A technician's finger pulls on this piece to release a network module and draw it out.
- It sits on a 0.8 mm wire handle, on a straight run 10.4 mm long between two bends.
- The wire's two ends meet on that run, 2.6 mm off its middle with a 0.2 mm gap; the piece must join them.
- At rest the wire's axis lies 1.0 mm above the module's top face. Beside it a ridge 0.3 mm high runs across that face, 0.86 mm from the axis at rest and 0.70 mm from it at the nearest point of the handle's swing.
- A small nub 3 mm wide stands on the ridge, 0.85 mm from the axis at rest. When the handle swings, the axis passes 0.46 mm from the nub. The piece must catch on it by 0.2 to 0.5 mm, as a detent; the handle's legs spring to let it past.
- Pull: 12.5 N.
- Blue, to mark the fibre type.
- Quantity: 300,000 a year.

A plain tube does all of this, so it is extruded in blue acetal and sawn to length. Acetal slides well over the nub and is stiff enough to bridge the joint in the wire.

The bore is 0.85 mm, a slip fit on the wire. The length of 9.4 mm leaves 0.5 mm to each bend, so the bends hold it captive without glue or crimping. From the joint it covers 2.0 mm of the short end, little enough to spring that end in, and 7.2 mm of the long one.

The outside diameter of 1.6 mm is set from two sides. At rest it clears the module's top face by 0.2 mm, but the ridge by only 0.86 - 0.8 = 0.06 mm and the nub by 0.85 - 0.8 = 0.05 mm, so it can hardly grow. In the swing it overlaps the nub by 0.8 - 0.46 = 0.34 mm, in the middle of the range asked, and the ridge by 0.8 - 0.70 = 0.10 mm, which the legs' spring for the nub covers.

The part in CadQuery (millimetres):

```python
"""Grip. A sleeve that joins the wire's ends, captive between its bends."""

import cadquery as cq

PLAY = 0.05
WIRE = 0.8
GRIP_D = 1.6
GRIP_L = 9.4
GRIP_BORE = WIRE + PLAY

result = (
    cq.Workplane("XZ")
    .circle(GRIP_D / 2)
    .circle(GRIP_BORE / 2)
    .extrude(GRIP_L / 2, both=True)
)
```
